This is the visible outer housing of a wall charger, over an already sealed box; no screw may show from the front, an electrician must get it off on the wall, and 20,000 a year stand outdoors at -25 to 40 °C. Taking x from the centre line, y up from its lowest point and z from the box's back, the box offers six barbs 7 mm wide with 45° holding ramps, their tips at z = 58 and about (±116, 120), (±113, 245) and (±98, 400) mm, and an M3 thread from below on the centre line at z = 88, its face at y = 3.7. Inside, the lid has a flat face at z = 105 and below y = 300 rises to z = 133; a 180 mm trim ring snaps into the front round (0, 130), its seat at z = 142, and the site allows 270 × 520 mm and z = 166.

Since the box seals itself, the cover only has to look clean, shed water and come off. It is injection moulded in white PC V0 with a 3 mm wall and 2° of draft on the skirt.

Six arms, 14 mm wide and 1.8 mm thick, extend the skirt's edge toward the wall. Each has an eye 8.4 mm wide. The eye's edge rests on the 45° ramp, so that moulding tolerance is taken up without rattle and a firm pull frees the cover. I estimate about 50 N, to be tested. With the edge at z = 56, the arm's draft would leave it 0.17 mm short of the ramp, and the cover loose by that much. It therefore stands at z = 56.7, which keeps each arm sprung by about 0.5 mm. The clips alone would not stop a passer-by, so one countersunk M3 screw from below locks the foot out of sight. It does not lock the top: if six arms share the 50 N, about 28 N at the upper edge would tip the cover about this screw and open them all. So a second such screw, from above at y = 459 and z = 88, locks the top and does not show from the front either. Rain that gets past its head stays outside the box's seal. I am asking the lid's designer for the M3 thread it needs, on the centre line at z = 88, in a lug 10 mm wide and 5 mm thick with its face at y = 456.3. Until the lid has it, only the foot is locked.

Two cross ribs at 330 and 400 mm reach back to the lid's flat face, which then carries a push on the upper front. At most 1.9 mm thick, they should hardly sink the visible surface. The trim ring sits on a 2.5 mm seat round a 176 mm opening.

The part in build123d (millimetres):

```python
"""Cover."""

from functools import cache
from math import hypot
from build123d import *

WALL = 3
THIN = 2.5
FINE_DRAFT = 0.6
HEIGHT = 460
FRONT_Z, SKIRT_Z, SKIRT_DRAFT = 144, 72, 2
FOOT, HIP, SHOULDER = (91.5, 21), (123, 160), (95, 447)  # corners of the outline
THIGH, FLANK = (109.5, 84), (105, 340)  # points on its side arcs
CORNER_R, HIP_R, EDGE_R = 10, 350, 6
CROWN_R, LENGTH_R, FLARE = 170, 6500, (80, 180)  # the vault flattens toward the ring between these radii
CLIP_YS, CLIP_INSET, CLIP_W, CLIP_T, EYE_Z, EYE_W, EYE_H = (120, 245, 400), 2.8, 14, 1.8, 56.7, 8.4, 6  # at this height the barbs' ramps spring the arms by 0.5
RIB_YS, RIB_T, COVER_SCREW_Z = (330, 400), 1.2, 88
RING_Y = 130
SEAT_Z = 142
TRIM_R = 90
OPENING_R = 88
TRAY_Z = 105
DOWN, UP = Rot(90, 0, 0), Rot(-90, 0, 0)
CUT = Mode.SUBTRACT


def prism(sketch, z0, z1, taper=0, mode=Mode.ADD, end_r=0):
    """Extrudes a sketch from z0 to z1, narrowing by the draft; end_r rounds its far end."""
    with BuildPart() as block:
        extrude(sketch.moved(Pos(0, 0, z0)).faces(), z1 - z0, dir=(0, 0, 1))
        if taper:
            draft(block.faces().filter_by(Axis.Z, reverse=True), Plane((0, 0, z0), z_dir=(0, 0, z1 - z0)), taper)
        if end_r:
            fillet(level(block, z1).edges(), end_r)
    add(block.part, mode=mode)


def level(piece, z):
    """The largest flat face at a height."""
    return piece.faces().filter_by(Plane.XY).filter_by_position(Axis.Z, z - 0.01, z + 0.01).sort_by(SortBy.AREA)[-1]


def holes(places, d, z0, z1):
    with Locations(*places), Locations((0, 0, (z0 + z1) / 2)):
        Cylinder(d / 2, abs(z1 - z0), mode=CUT)


def annulus(inner, outer):
    with BuildSketch() as ring:
        Circle(outer)
        if inner:
            Circle(inner, mode=CUT)
    return ring.sketch


def oblong(w, h, r=0, at=(0, 0)):
    with BuildSketch() as shape, Locations(at):
        RectangleRounded(w, h, r) if r else Rectangle(w, h)
    return shape.sketch


@cache
def outline(inset=0, corner=None):
    """The cover seen from the front."""
    left = lambda p: (-p[0], p[1])
    with BuildSketch() as shape:
        with BuildLine():
            ThreePointArc(FOOT, THIGH, HIP)
            ThreePointArc(HIP, FLANK, SHOULDER)
            mirror(about=Plane.YZ)
            ThreePointArc(SHOULDER, (0, HEIGHT), left(SHOULDER))
            ThreePointArc(left(FOOT), (0, 0), FOOT)
        make_face()
        if inset:
            offset(amount=-inset, kind=Kind.INTERSECTION)
        low, hips, high = shape.vertices().group_by(Axis.Y, tol_digits=2)
        fillet(low + high, corner or CORNER_R - inset)
        fillet(shape.vertices().filter_by_position(Axis.Y, THIGH[1], FLANK[1]), HIP_R - inset)
    return shape.sketch


CLIPS = [Plane(p, x_dir=edge.tangent_at(p).cross(Vector(0, 0, edge.tangent_at(p).Y * p.X)), z_dir=(0, 0, 1)).location  # on the skirt's edge, x outward
         for edge in [outline(CLIP_INSET).wire()] for y in CLIP_YS for p in map(Vector, edge.intersect(Axis((0, y, 0), (1, 0, 0))))]
COVER_LOCKS = [Pos(0, 1, COVER_SCREW_Z) * DOWN, Pos(0, HEIGHT - 1, COVER_SCREW_Z) * UP]  # the upper one keeps the cover from tipping off its clips


def vault(x, y):
    """Height of the cover's front."""
    t = min(max((hypot(x, y - RING_Y) - FLARE[0]) / (FLARE[1] - FLARE[0]), 0), 1)
    return FRONT_Z - (x**2 / CROWN_R + (y - RING_Y) ** 2 / LENGTH_R) / 2 * t * t * (3 - 2 * t)


@cache
def cover_body(inset):
    front = Face.make_surface_from_array_of_points([[(x, y, vault(x, y)) for x in range(-130, 131, 20)] for y in range(-10, 471, 20)], tol=0.1, min_deg=3)
    with BuildPart() as body:
        prism(outline(inset), SKIRT_Z, FRONT_Z + 5, SKIRT_DRAFT)
        add(Solid.extrude(front.moved(Pos(0, 0, -inset)), (0, 0, 100)), mode=CUT)
        fillet(body.faces().sort_by(Axis.Z)[-1].edges(), EDGE_R - inset)
    return body.part


with BuildPart() as ribs:
    for y in RIB_YS:
        prism(oblong(2 * HIP[0], RIB_T, at=(0, y)), TRAY_Z, FRONT_Z, -FINE_DRAFT)
    add(cover_body(WALL / 2), mode=Mode.INTERSECT)
with BuildPart() as cover:
    add(cover_body(0))
    add(cover_body(WALL), mode=CUT)
    add(ribs.part)
    for clip in CLIPS:  # each arm ends in an eye for one of the box's barbs
        prism(clip * oblong(CLIP_T, CLIP_W, at=(CLIP_T / 2, 0)), SKIRT_Z, EYE_Z - 4, FINE_DRAFT)
        prism(oblong(4 * CLIP_T, EYE_W, at=clip.position), EYE_Z, EYE_Z + EYE_H, mode=CUT)
    prism(Pos(0, RING_Y) * annulus(0, TRIM_R + 2), SEAT_Z - THIN, SEAT_Z)  # seat of the trim ring
    holes([(0, RING_Y)], 2 * OPENING_R, TRAY_Z, SEAT_Z)
    holes([(0, RING_Y)], 2 * TRIM_R + 0.4, SEAT_Z, FRONT_Z + 5)
    with Locations(*COVER_LOCKS):
        CounterSinkHole(1.7, 3.4, 2 * WALL, 90)

result = cover.part
```
